Holds a guide wheel under one end of a pool robot. The owner turns it by hand to set the course, and it must stay there. Datum: the steering axis, heights from the floor.

- Wheel: 38 mm across, 23 mm wide over its hub, centre 20 mm up and 4 mm behind the axis, on a 4 × 30 mm pin with one knurled end
- Pocket in the tray: radius 29 mm, flat roof at 43.3 mm
- Socket above: 8.4 mm bore, top at 55 mm; a 12 mm washer and a 2.9 mm screw hold the part from above
- Stop slot in the roof: 4.3 mm wide, radius 13 mm, ±20° about the wheel's pin direction
- Nine right-angled notches, 5° apart, 0.65 mm deep (0.8 mm to their sharp point) in an arc of radius 22.3 mm under the roof, centred 110° from the wheel's pin direction
- Holding torque: about 0.2 N m
- Load: 40 N up through the wheel when set down on one end
- Wet, sandy; 100,000 a year

The part has to turn, carry and click, and acetal does all three wet and without grease. Moulded in one piece, it needs no separate spring.

A 44 mm disc, 3.3 mm thick, runs against the pocket's roof and takes the 40 N there, so the stem only guides. The stem ends 0.3 mm above its socket; the washer clamps on the stem and leaves the fork free to turn. Two cheeks leave about 0.4 mm beside each end of the wheel's hub, and the pin presses into 3.94 mm holes. A 4 mm peg meets the slot's ends.

For the clicks, a 1.8 mm slit frees the disc's edge as a finger 2.4 mm thick. Its tooth sits 16 mm from the root and must give 0.7 mm to pass between notches: 1.5 × 2.4 × 0.7 / 16² is 1 % strain, which acetal stands repeatedly. At rest the finger is pressed in by only 0.05 mm, so it hardly creeps. Its top lies 0.3 mm below the roof, where it can't rub.

The part in OpenSCAD (millimetres):

```openscad
// Fork. About its steering axis, z from the floor.

$fn = 192;

DRAFT = 1;
PILOT = 2.3;
GUIDE_D = 38;
GUIDE_W = 22;
GUIDE_TRAIL = 4;
GUIDE_Z = GUIDE_D / 2 + 1;
FORK_D = 44;
STEM_D = 8;
SOCKET_Z = 55;
STOP_R = 13;
STOP_D = 4;
NOTCH_R = 22.3;
NOTCH_DEPTH = 0.8;
DETENT_AT = 110;
DETENT_ROOT = 66;
DETENT_T = 2.4;
DETENT_PRESS = 0.05;
FLANGE_Z = 43.3;
eps = 0.01;

FORK_GAP = GUIDE_W / 2 + 0.9;
FORK_Z = FLANGE_Z - 3.3;
DETENT_SLIT = [FORK_D / 2 - DETENT_T - 1.8, FORK_D / 2 - DETENT_T];
DETENT_TOP = FLANGE_Z - 0.3;  // the finger stays clear of the pocket's roof
tip = DETENT_AT + 4;

// A round boss or core pin, d across at its root.
module peg(d, length, draft = DRAFT) {
    cylinder(h = length, r1 = d / 2, r2 = d / 2 - length * tan(draft));
}

// A thread-forming screw's hole with its lead-in, down from the origin.
module pilot(depth, d = PILOT) {
    rotate_extrude()
        polygon([
            [0, eps], [d / 2 + 0.35, eps], [d / 2 + 0.35, 0],
            [d / 2 + 0.04, -0.5],
            [d / 2 + 0.04 - depth * tan(0.55), -depth], [0, -depth]
        ]);
}

// A part of a flat ring, between two angles and two heights.
module sector(r0, r1, start, end, bottom, top) {
    rotate([0, 0, start])
        rotate_extrude(angle = end - start)
            translate([r0, bottom])
                square([r1 - r0, top - bottom]);
}

// A right-angled tooth or notch whose sharp point would lie on +x at that radius; it is cut off flat 0.15 short of it.
function detent_vee(r) = [[r - 1.5, -1.5], [r - 0.15, -0.15], [r - 0.15, 0.15], [r - 1.5, 1.5]];

module fork_pin_hole() {
    translate([-20, -GUIDE_TRAIL, GUIDE_Z])
        rotate([0, 90, 0])
            cylinder(h = 40, d = 3.94);
}

// The cheek's side view, y across and z up, with rounded lower corners.
module cheek_outline() {
    r = 6;
    top = FORK_Z + 1;
    low = GUIDE_Z - 7;
    back = -GUIDE_TRAIL - 7;
    front = -GUIDE_TRAIL + 7;
    back_angle = 90 + atan((back + 14) / (top - low));
    front_angle = 90 + atan((12 - front) / (top - low));
    hull() {
        translate([back + r / tan(back_angle / 2), low + r]) circle(r);
        translate([front - r / tan(front_angle / 2), low + r]) circle(r);
        polygon([[-14, top], [12, top], [0, low + r]]);
    }
}

module cheek() {
    top = FORK_Z + 1;
    x0 = FORK_GAP - 0.2;
    x1 = FORK_GAP + 3.8;
    inset = (top - 5) * tan(0.6);
    intersection() {
        translate([5, 0, 0])
            rotate([90, 0, 90])
                linear_extrude(15)
                    cheek_outline();
        rotate([90, 0, 0])
            linear_extrude(40, center = true)
                polygon([[x0 + inset, 5], [x1 - inset, 5], [x1, top], [x0, top]]);
    }
}

// The slit narrows downwards and is rounded at the finger's root.
module slit() {
    r = 0.8;
    r0 = DETENT_SLIT[0];
    r1 = DETENT_SLIT[1];
    start = DETENT_ROOT - 2;
    end = tip + 5;
    bottom = FORK_Z - 0.1;
    top = FLANGE_Z + 0.1;
    inset = (top - bottom) * tan(DRAFT);
    from = start + asin(r / (r1 - r));
    difference() {
        union() {
            rotate([0, 0, from])
                rotate_extrude(angle = end + 2 - from)
                    polygon([[r0 + inset, bottom], [r1 - inset, bottom], [r1, top], [r0, top]]);
            rotate([0, 0, start])
                hull()
                    for (c = [r0 + r, r1 - r])
                        translate([sqrt(c * c - r * r), r, bottom])
                            cylinder(h = top - bottom, r1 = r - inset, r2 = r);
        }
        // drafted end
        rotate([0, 0, end])
            translate([0, 0, top])
                rotate([-DRAFT, 0, 0])
                    translate([r0 - 2, 0, -5])
                        cube([6, 3, 6]);
    }
}

module detent_tooth() {
    rotate([0, 0, DETENT_AT])
        translate([0, 0, FORK_Z])
            linear_extrude(DETENT_TOP - FORK_Z)
                polygon(concat(
                    detent_vee(NOTCH_R + NOTCH_DEPTH + DETENT_PRESS),
                    [[DETENT_SLIT[1] + 1, 1.5], [DETENT_SLIT[1] + 1, -1.5]]
                ));
}

difference() {
    union() {
        // a slit frees the disc's edge as a spring finger, whose tooth fills a notch of the tray and clicks over at 0.2 N m. At rest it is hardly bent, so it doesn't creep
        difference() {
            union() {
                translate([0, 0, FORK_Z]) peg(FORK_D, FLANGE_Z - FORK_Z, 2);
                for (m = [0, 1]) mirror([m, 0, 0]) cheek();
            }
            slit();
            sector(DETENT_SLIT[0] + 1, FORK_D, tip, tip + 5, FORK_Z - 1, FLANGE_Z + 1);
            sector(DETENT_SLIT[0] + 1, FORK_D, DETENT_ROOT - 10, tip + 2, DETENT_TOP, FLANGE_Z + 1);
        }
        detent_tooth();

        // stem and stop peg
        translate([0, 0, FORK_Z + 1]) peg(STEM_D + 0.1, SOCKET_Z + 0.3 - FORK_Z - 1, 0.5);
        translate([STOP_R, 0, FORK_Z + 1]) cylinder(h = 6, d = STOP_D);
    }
    translate([0, 0, SOCKET_Z + 0.3]) pilot(10);
    translate([0, 0, FORK_Z - eps]) peg(4, 4 + eps);
    fork_pin_hole();
}
```
